This rod joins one piston of an air slide to the tool plate and guides the plate as well. All lengths run from the shoulder that the piston assembly clamps against.

- Toward the piston: a spacer 5 long, bored 7; then a piston 12.5 long, bored 7 for its first 3 mm and threaded M6 beyond. A 7 × 1 O-ring in the piston's front face seals on the rod.
- Toward the plate: the rod's end bears at 128.5 on the floor of a slot 8.6 wide and 2.5 deep. An M6 cap screw reaches 8.8 into the rod, which must not spin as the screw is tightened.
- Between: two PTFE-lined bushes with 10.02 bores, and a nitrile lip seal for a 10 mm rod, at 300 mm/s.
- Loads: 220 N push, 165 N pull, 1.2 N m bending at the stop; the piston is screwed up at 3 N m.
- 10,000 a year.

Seal and bushes want a hard, smooth surface over most of the length, so I buy C45 piston-rod bar, ground, chromed and polished to 9.98 mm, and turn only the ends. That leaves 0.04 mm of play in the bushes. Bending is light even at the weakest section between plate and bushes, across the plate-end flats and the M6 hole: 1,200 / 67 mm³ = 18 MPa.

At the piston end a 6.96 mm pilot runs 7.7 mm, through the spacer and 2.7 mm into the piston's 3 mm bore. The piston therefore clamps on its face and never bottoms on the pilot, and the O-ring has a plain surface to seal on. A 4.6 mm relief lets the M6 thread run out. On its 16.6 mm² tightening puts about 2,500 N, or 150 MPa, which C45 stands.

At the plate end two flats 8 mm apart catch the slot's sides and hold the rod while the screw is tightened. They are 3.5 mm long, 1 mm more than the slot is deep, so the round part stays out of it. The M6 thread is 11 mm deep. A fine groove also runs round the rod near this end.

CAD program (CadQuery, mm):

```python
"""Bolted rod."""

import cadquery as cq

ROD = 10
STROKE = 70
OUT = 7.5  # how far the plate stands out from its retracted place
TAP_DRILL = {4: 3.3, 5: 4.2, 6: 5, 8: 6.8}
EDGE = 0.3  # broken edges and the mouths of holes
LEAD_IN = 0.5  # chamfers at the rod's plate end and on the tip of its thread
PLATE_T = 12
PLATE_GAP = 12
KEY_DEPTH = 2.5
BOLT_THREAD = 6
COVER_END = 42
BUMPER_T = 2
HOLDER_L = 5
PISTON_L = 12.5
PILOT_D = 7
PILOT_L = 7.7
STUD_THREAD, STUD_L, RELIEF_D, RELIEF_L = 6, HOLDER_L + PISTON_L, 4.6, 2
ROD_D = ROD - 0.02  # piston-rod bar 10 f7 as sold: ground, hard chromed 20 um, polished to Ra 0.2; 0.04 of play in the bushes
SCORE_W, SCORE_DEPTH, SCORE_BACK = 0.5, 0.2, 5  # a fine groove round each rod behind the plate; it never reaches the seal
ROD_PILOT_D = PILOT_D - 0.04
FLATS_AF, FLATS_L = 8, 3.5
PLATE_Y = -(PLATE_GAP + PLATE_T + OUT)
SHOULDER_Y = COVER_END + STROKE + BUMPER_T - OUT
BOLTED_ROD_L = SHOULDER_Y - (PLATE_Y + PLATE_T - KEY_DEPTH)
SCORE_Z = PLATE_Y + PLATE_T + SCORE_BACK - SHOULDER_Y
ROD_TAPPED, ROD_DRILLED = 11, 14


def tapped_hole(part, thread, depth, drilled, edge=EDGE):
    """Cut a countersunk tapped hole into the lowest face of the part."""
    return (
        part.faces("<Z").workplane().hole(TAP_DRILL[thread], drilled)
        .faces("<Z").workplane().cskHole(thread, thread + 2 * edge, 90, depth)
    )


def plain_rod(length):
    """Origin: the shoulder. The stud for the piston points to +z."""
    rod = (
        cq.Workplane("XY")
        .circle(ROD_D / 2).extrude(-length)
        .faces("<Z").chamfer(LEAD_IN)
        .faces(">Z").chamfer(EDGE)
        .faces(">Z").workplane().circle(ROD_PILOT_D / 2).extrude(PILOT_L)
        .faces(">Z").chamfer(EDGE)
        .faces(">Z").workplane().circle(RELIEF_D / 2).extrude(RELIEF_L)
        .faces(">Z").workplane().circle(STUD_THREAD / 2).extrude(STUD_L - PILOT_L - RELIEF_L)
        .faces(">Z").chamfer(LEAD_IN)
    )
    score = (
        cq.Workplane("XY", origin=(0, 0, SCORE_Z - SCORE_W / 2))
        .circle(ROD).circle(ROD_D / 2 - SCORE_DEPTH).extrude(SCORE_W)
    )
    return rod.cut(score)


flats = (
    cq.Workplane("XY", origin=(0, 0, -BOLTED_ROD_L))
    .pushPoints([(0, side * (FLATS_AF + ROD) / 2) for side in (1, -1)])
    .box(ROD, ROD, FLATS_L, centered=(True, True, False))
)
rod = plain_rod(BOLTED_ROD_L).cut(flats)

result = tapped_hole(rod, BOLT_THREAD, ROD_TAPPED, ROD_DRILLED)
```
